Please design the grip of a cabinet lock. Datum: spindle axis x = 0, door face z = 0, grip toward −x. It hinges on a 3 mm cross pin at x = 0, z = 25, between hub ears 18.5 mm apart at their foot. The hub is 27.4 mm across, its floor at z = 20, and must stop the handle at 30° lift. A torsion spring on the pin is 5.3 mm across and 9.2 long.

Parked, the handle lies in a pocket that ends at x = −129, floor at z = 12.1, 19.4 mm wide there. It carries a pressed-in 3 mm pin, knurled to 3.1 mm at one end, at x = −74, z = 15.3, held by a hook 1.9 mm thick that reaches z = 24 between x = −86 and −73, in a shroud 6.4 mm wide. Three screw bosses 9 mm across also stand in the pocket, at x = −115, −34 and −21, up to z = 16.5.

A hand pulls 150 N at x = −95, outward when parked, sideways when raised. Stay below z = 35 and keep it light. 60,000 a year.

Hook, shroud, bosses and spring all need room inside the grip, and it should be light, so it is a zinc die casting with a hollow back, painted black. Coring removes about 23 cm³, some 150 g.

The handle is 18.3 mm wide, which leaves about 0.5 mm a side at the pocket's floor, and runs from x = −128 to a round head flush with the hub. The grip's walls are 1.8 mm. At the head the hollow narrows to 11 mm, enough for the spring, so the walls that take the sideways pull grow to about 3.6 mm. The top falls from z = 29.5 at the head to 24.5 near the tip, and still clears the hook inside.

Under the head a relief slants at 30°; that face lands flat on the hub's floor and ends the lift. The hinge holes are 3.1 mm, to turn freely, and the catch pin's holes 3.0 mm, for its press fit.

The model, in CadQuery:

```python
"""Handle."""

import cadquery as cq
from math import cos, radians, sqrt, tan

DRAFT = 1
CORE_DRAFT = 1.5
SHUT_OFF = 3  # lean of the faces along which a die's halves shut on each other
DECK = 17
WALL = 1.8
HUB_D = 27.4
TOP = 29.5
HINGE_Z = 25
PIN_D = 3
LIFT = 30
HANDLE_W, HANDLE_TIP, HANDLE_NOSE, HANDLE_CREST = 18.3, (-128, 17.5), (-118.5, 24.5), -10
HANDLE_Z, HUB_FLOOR, HEAD_ROOM, HEAD_X = 12.5, 20, 11, (-30, -15)
CATCH_PIN = (-74, 15.3)


def level(z):
    return cq.Workplane("XY", origin=(0, 0, z))


def mirrored(corners):
    """Corners (x, y) and their images across the x axis."""
    return corners + [(x, -y) for x, y in corners[::-1]]


def handle_relief():
    """The room for the hub's floor under the handle; its slanted side is the stop of the lift."""
    drop, under = HINGE_Z - HUB_FLOOR, HUB_FLOOR + 0.4
    heel = lambda x: HINGE_Z - drop / cos(radians(LIFT)) + x * tan(radians(LIFT))
    knee = (under - heel(0)) / tan(radians(LIFT))
    profile = (
        cq.Sketch()
        .polygon([(-15, HANDLE_Z), (15, HANDLE_Z), (15, heel(15)), (knee, under), (-15, under), (-15, HANDLE_Z)])
        .vertices(cq.selectors.NearestToPointSelector((knee, under, 0)))
        .fillet(4)
    )
    cone = level(HANDLE_Z).circle((HUB_D + 1.6) / 2).extrude(TOP - HANDLE_Z, taper=SHUT_OFF)
    return cq.Workplane("XZ").placeSketch(profile).extrude(HUB_D, both=True).intersect(cone)


def handle_casting():
    def side(inset):
        (x0, z0), (x1, z1) = HANDLE_TIP, HANDLE_NOSE
        return (
            cq.Workplane("XZ")
            .polyline([
                (x0 - 1, HANDLE_Z),
                (HUB_D, HANDLE_Z),
                (HUB_D, TOP - inset),
                (HANDLE_CREST, TOP - inset),
                (x1 + inset / 3, z1 - inset),
                (x0 - 1 + inset / 3, z0 - (z1 - z0) / (x1 - x0) - inset),
            ])
            .close()
            .extrude(HANDLE_W, both=True)
        )

    # it narrows at the head, whose walls carry the hand's force
    half = HANDLE_W / 2 - WALL
    corners = mirrored([(9.5, HEAD_ROOM / 2), (HEAD_X[1], HEAD_ROOM / 2), (HEAD_X[0], half), (HANDLE_TIP[0] + 2, half)])
    room = cq.Sketch().polygon([*corners, corners[0]]).vertices("<X or >X").fillet(1.5)
    hollow = (
        level(HANDLE_Z)
        .placeSketch(room)
        .extrude(TOP - HANDLE_Z, taper=CORE_DRAFT)
        .intersect(side(WALL))
        .edges()
        .filter(lambda e: e.BoundingBox().zmin > HANDLE_Z + 1 and abs(e.Center().y) > 1)
        .fillet(0.6)
    )

    head_r = HUB_D / 2 + 0.1
    head_x = sqrt(head_r**2 - (HANDLE_W / 2) ** 2)
    handle = (
        level(HANDLE_Z)
        .moveTo(HANDLE_TIP[0], -HANDLE_W / 2)
        .lineTo(head_x, -HANDLE_W / 2)
        .threePointArc((head_r, 0), (head_x, HANDLE_W / 2))
        .lineTo(HANDLE_TIP[0], HANDLE_W / 2)
        .close()
        .extrude(TOP - HANDLE_Z, taper=DRAFT)
        .intersect(side(0))
        .edges()
        .filter(lambda e: abs(e.Center().y) > 8 and e.BoundingBox().zmin > DECK)
        .fillet(0.7)
    )

    # the groove along the grip
    start = (HANDLE_TIP[0] - 0.9, HANDLE_TIP[1] - 0.65)
    middle = cq.Workplane("XZ").polyline([start, HANDLE_NOSE, (HANDLE_CREST, TOP), (HUB_D, TOP)])
    across = cq.Plane(
        origin=(start[0], 0, start[1]),
        xDir=(0, 1, 0),
        normal=(HANDLE_NOSE[0] - start[0], 0, HANDLE_NOSE[1] - start[1]),
    )
    groove = cq.Workplane(across).polygon(4, 0.8 * sqrt(2)).sweep(middle, transition="right")
    return handle.cut(groove).cut(hollow).cut(handle_relief())


pins = (
    cq.Workplane("XZ")
    .moveTo(0, HINGE_Z)
    .circle(PIN_D / 2 + 0.05)
    .moveTo(*CATCH_PIN)
    .circle(PIN_D / 2)
    .extrude(HANDLE_W, both=True)
)

result = handle_casting().cut(pins)
```
